This closes the stern of an underwater vehicle's pressure hull and carries every cable entry. The electronics tray hangs on it and comes out with it.

- Hull tube: 120 mm outside, bored to 115 mm for the first 24 mm.
- Pressure: 3.0 MPa in service, 3.6 MPa for design. Salt water.
- Four M4 tie rods run outside the tube, on a 131 mm circle at 45° to the vertical.
- Eleven M10 fittings, each sealing on the outer face, with 16 mm hexagons outside and nuts inside. One is a rotary switch worked with the fingers.
- Two M4 posts for the tray, 42 mm to either side of the axis, on the inner face.
- The deck lies 72 mm below the axis.
- A plastic clamp, 156 mm wide, surrounds the tube. Its face lies 0.5 mm short of the tube's end.
- A fitter must get it off tight seals without prying. 100 a year.

I turn the cap from a 6061 disc, spigot first, and anodise it. The 114.9 mm spigot is 22 mm long and has two grooves 110 mm across. They leave 2.5 mm for a 3 mm cord, a squeeze of about 16%.

The plate is 12 mm thick. Taken as a solid disc resting on a 59 mm radius, it sees 1.24 x 3.6 x 59² / 12² = 108 MPa in the middle. The central port roughly doubles that at its edge, to 215 MPa, below the 276 MPa yield.

The switch takes the centre. The other ten 10.2 mm ports lie on a 40 mm radius, five above and five below, so fingers reach the knob and the tray posts fit between the groups. Neighbouring ports are 23.7 mm apart, enough for the nuts to turn.

The 142 mm flange clears the deck by 1 mm. Two M5 threads in its rim take jacking screws that press on the clamp and push the cap off.

CAD program (build123d, mm):

```python
"""Rear cap. z = 0 bears on the tube's end; z points aft, y up."""

import math
from build123d import *

CLEAR = {3: 3.4, 4: 4.5, 5: 5.5, 6: 6.6}  # ISO 273, medium
LAND_D = 115
SPIGOT_D, SPIGOT_L, SPIGOT_BORE = 114.9, 22, 104
SEAL_GROOVES, SEAL_GROOVE_D, SEAL_GROOVE_W = (-9, -17), 110, 4.15  # O-rings 107 x 3 are stretched 3 % onto them
FLANGE_D = 142
TIE_R = 65.5
JACK_ANGLE = 20  # two M5 threads in the rim, for screws that push the cap off the tube
TIE_XY = TIE_R * math.sqrt(0.5)
CAP_T = 12
PORT_D = 10.2  # for M10 penetrators
PORT_R, PORT_STEP = 40, 34.5  # five ports above the tray and five below it stand round the switch, and leave room for fingers
PORTS = [(PORT_R * math.cos(a), PORT_R * math.sin(a)) for a in (math.radians(middle + PORT_STEP * k) for middle in (90, 270) for k in range(-2, 3))] + [(0, 0)]
POST_X = 42
POST_TAP = 7.5
UP = (Align.CENTER, Align.CENTER, Align.MIN)
CUT = Mode.SUBTRACT
SIDES = (1, -1)  # starboard, port


def half_section(points):
    """The half section of a round piece, from (diameter, z) corners."""
    with BuildSketch(Plane.XZ) as section:
        Polygon(*[(d / 2, z) for d, z in points], align=None)
    return section.sketch


def facing(at, way, x_dir=None):
    """A place whose z points along way."""
    return Location(Plane(at, x_dir, way) if x_dir else Plane(at, z_dir=way))


def drilled(at, way, d, depth):
    with Locations(facing(at, way)):
        Cylinder(d / 2, depth, align=UP, mode=CUT)


def tapped(at, way, d, pitch, depth):
    """A blind thread, and its core hole 2 pitches further."""
    drilled(at, way, d, depth)
    drilled(at, way, d - pitch, depth + 2 * pitch)


def circle_of(radius, count, start=0):
    return [(radius * math.cos(a), radius * math.sin(a)) for a in (math.radians(start + 360 * k / count) for k in range(count))]


def corners_of(w, h):
    return [(i * w / 2, j * h / 2) for i in SIDES for j in SIDES]


SPIGOT = [(SPIGOT_D - 1.2, -SPIGOT_L), (SPIGOT_D, 2 - SPIGOT_L), (SPIGOT_D, 0), (FLANGE_D - 1, 0), (FLANGE_D, 0.5)]
SPIGOT_MOUTH = [(SPIGOT_BORE, 0.5 - SPIGOT_L), (SPIGOT_BORE + 1, -SPIGOT_L)]
rim = lambda thickness: [(FLANGE_D, thickness - 1), (FLANGE_D - 2, thickness)]
TIES = corners_of(2 * TIE_XY, 2 * TIE_XY)
JACKS = circle_of(TIE_R, 2, JACK_ANGLE)


def groove(z, width, d_in, d_out, mode=CUT):
    """A ring-shaped groove from z upward."""
    revolve(half_section([(d_in, z), (d_out, z), (d_out, z + width), (d_in, z + width)]), Axis.Z, mode=mode)


with BuildPart() as cap:
    revolve(half_section([*SPIGOT, *rim(CAP_T), (0, CAP_T), (0, 0), (SPIGOT_BORE, 0), *SPIGOT_MOUTH]), Axis.Z)
    for z in SEAL_GROOVES:
        groove(z, SEAL_GROOVE_W, SEAL_GROOVE_D, LAND_D)
    for x, y in TIES:
        drilled((x, y, 0), (0, 0, 1), CLEAR[4], CAP_T)
    for x, y in JACKS:
        drilled((x, y, 0), (0, 0, 1), 5, CAP_T)
    for x, y in PORTS:
        drilled((x, y, 0), (0, 0, 1), PORT_D, CAP_T)
    for s in SIDES:
        tapped((s * POST_X, 0, 0), (0, 0, 1), 4, 0.7, POST_TAP)

result = cap.part
```
